Four of these sheets close each end of a servo motor's 31.5 mm stator core. They carry flux and hold the insulators on which the coils are wound.

- Rotor: Ø18, ten poles, about 1 T in a 0.3 mm gap.
- Twelve teeth, centred at 15° and every 30° on. Each takes 85 turns of wire 0.33 mm over enamel; the core must open flat for winding, then close and be welded.
- On each tooth's centreline an insulator has two pegs 1.2 long: Ø1.26 at radius 16.3 and Ø1.0 at 11.5. The four sheets must hold their full length.
- An earth pin, Ø1.28, presses in at radius 18.2, 120°.
- The core lies in a body about 40 square, with at least 1 mm of resin to M4 screw recesses of radius 4.2 (46 circle, 45° and 225°) and to Ø3.7 screw holes (45 circle, 135° and 315°).
- 480,000 a year.

Alternating flux calls for thin electrical steel, here M270-35A at 0.35 mm, and 480,000 sheets a year suit a progressive die. Four sheets make 1.4 mm, which takes the whole 1.2 mm peg.

The bore is 18.6 mm. Each tooth is 2.7 mm wide and, gathering a mean 0.74 T over its 4.87 mm pitch, runs at 1.3 T. A 1.2 mm peg hole leaves only 1.5 mm of that width, so such holes belong in the end sheets alone.

Eleven joints are lanced from the slot to a 0.7 mm hole, leaving a 0.35 mm bridge that bends as a hinge. The twelfth is cut through into a 2 mm groove for the closing weld. Four 1 mm grooves take the seams that hold the stack.

The outside is 39 mm round, cut to 36.8 mm across flats and hollowed to a 5.5 mm radius round the M4 screws, which leaves 1.3 mm of resin there.

The model, in CadQuery:

```python
"""End lamination."""

import math
import cadquery as cq

MOUNT_CIRCLE = 46
TEETH = 12
TOOTH_PITCH = 360 / TEETH
SHEET_T = 0.35
CORE_OD, CORE_BORE = 39, 18.6
CORE_FLATS, CORE_RELIEF_R = 36.8, 5.5
TOOTH_W = 2.7
TOOTH_NECK, TOOTH_ROOT = 10.2, 16.1  # from the axis
SHOE_ANGLE, SLOT_MOUTH, SLOT_CORNER = 55, 1.3, 0.3
HINGE_T, HINGE_HOLE, LANCE_W = 0.35, 0.7, 0.01  # each joint is lanced from the slot to a hole that leaves a bridge
SEAM_ANGLE, SEAM_GROOVE_D = 110, 2  # the one joint that is cut right through ends in the groove for the closing weld
WELD_GROOVE_D, WELD_GROOVE_R, WELD_GROOVE_ANGLE = 1, 19.1, 75
PEG_D = 1.2
YOKE_PEG_R, TOOTH_PEG_R = 16.3, 11.5
EARTH_R, EARTH_ANGLE = 18.2, 120


def polar(radius, angle):
    return radius * math.cos(math.radians(angle)), radius * math.sin(math.radians(angle))


def slope(angle):
    return math.tan(math.radians(angle))


MOUNT_SPOTS = [polar(MOUNT_CIRCLE / 2, a) for a in (45, 225)]
EARTH_SPOT = polar(EARTH_R, EARTH_ANGLE)
TOOTH_ANGLES = [TOOTH_PITCH * (k + 0.5) for k in range(TEETH)]
HINGE_ANGLES = [TOOTH_PITCH * k for k in range(TEETH) if TOOTH_PITCH * k != EARTH_ANGLE]
PEG_SPOTS = [polar(r, a) for r in (YOKE_PEG_R, TOOTH_PEG_R) for a in TOOTH_ANGLES]
GROOVE_SPOTS = [polar(WELD_GROOVE_R, WELD_GROOVE_ANGLE + 90 * k) for k in range(4)]


def core_blank():
    return (
        cq.Workplane("XY")
        .circle(CORE_OD / 2)
        .circle(CORE_BORE / 2)
        .extrude(SHEET_T)
        .intersect(cq.Workplane("XY").rect(CORE_FLATS, CORE_FLATS).extrude(SHEET_T))
        .pushPoints(MOUNT_SPOTS)
        .circle(CORE_RELIEF_R)
        .cutBlind(SHEET_T)
    )


def beside_tooth(along, aside):
    """A point of the slot that lies on the x axis, measured along and aside from the tooth above it."""
    (x, y), (dx, dy) = polar(along, TOOTH_PITCH / 2), polar(aside, TOOTH_PITCH / 2 - 90)
    return x + dx, y + dy


def on_shoe(y):
    """The point of the shoe's sloping back that lies y above the middle of that slot."""
    x, neck = beside_tooth(TOOTH_NECK, TOOTH_W / 2)
    return x - (neck - y) / slope(SHOE_ANGLE + TOOTH_PITCH / 2), y


VALLEY_R = TOOTH_ROOT / math.cos(math.radians(TOOTH_PITCH / 2))
ROOT_CORNER, NECK_CORNER, SHOE_TIP = beside_tooth(TOOTH_ROOT, TOOTH_W / 2), beside_tooth(TOOTH_NECK, TOOTH_W / 2), on_shoe(SLOT_MOUTH / 2)


def both_sides(*corners):
    """Corners round a slot, from those of its upper side, which run from the valley inward."""
    return [*[(x, -y) for x, y in corners[::-1]], (VALLEY_R, 0), *corners]


SLOT_CORNERS = both_sides(ROOT_CORNER, NECK_CORNER, SHOE_TIP, (CORE_BORE / 2 - 1, SLOT_MOUTH / 2))
HINGE_SPOTS = [polar((CORE_OD if a % 90 else CORE_FLATS) / 2 - HINGE_T - HINGE_HOLE / 2, a) for a in HINGE_ANGLES]
SEAM_SPOT = polar(WELD_GROOVE_R, SEAM_ANGLE)
LANCES = [*[(polar(VALLEY_R, a), hole) for a, hole in zip(HINGE_ANGLES, HINGE_SPOTS)], (polar(VALLEY_R, EARTH_ANGLE), SEAM_SPOT)]


def make_lamination():
    slot = (
        cq.Workplane("XY")
        .polyline(SLOT_CORNERS)
        .close()
        .extrude(SHEET_T)
        .edges("|Z")
        .edges(">>X[-2]")
        .fillet(SLOT_CORNER)
    )
    sheet = core_blank()
    for k in range(TEETH):
        sheet = sheet.cut(slot.rotate((0, 0, 0), (0, 0, 1), TOOTH_PITCH * k))
    for spots, d in ((HINGE_SPOTS, HINGE_HOLE), (GROOVE_SPOTS, WELD_GROOVE_D), ([SEAM_SPOT], SEAM_GROOVE_D), ([EARTH_SPOT], PEG_D)):
        sheet = sheet.pushPoints(spots).circle(d / 2).cutBlind(SHEET_T)
    # A lance takes no metal away, and is drawn as a hair line
    for (x0, y0), (x1, y1) in LANCES:
        length = 1.2 * math.hypot(x1 - x0, y1 - y0) + LANCE_W
        angle = math.degrees(math.atan2(y1 - y0, x1 - x0))
        sheet = sheet.pushPoints([((x0 + x1) / 2, (y0 + y1) / 2)]).slot2D(length, LANCE_W, angle).cutBlind(SHEET_T)
    return sheet


result = make_lamination().pushPoints(PEG_SPOTS).circle(PEG_D / 2).cutBlind(SHEET_T)
```
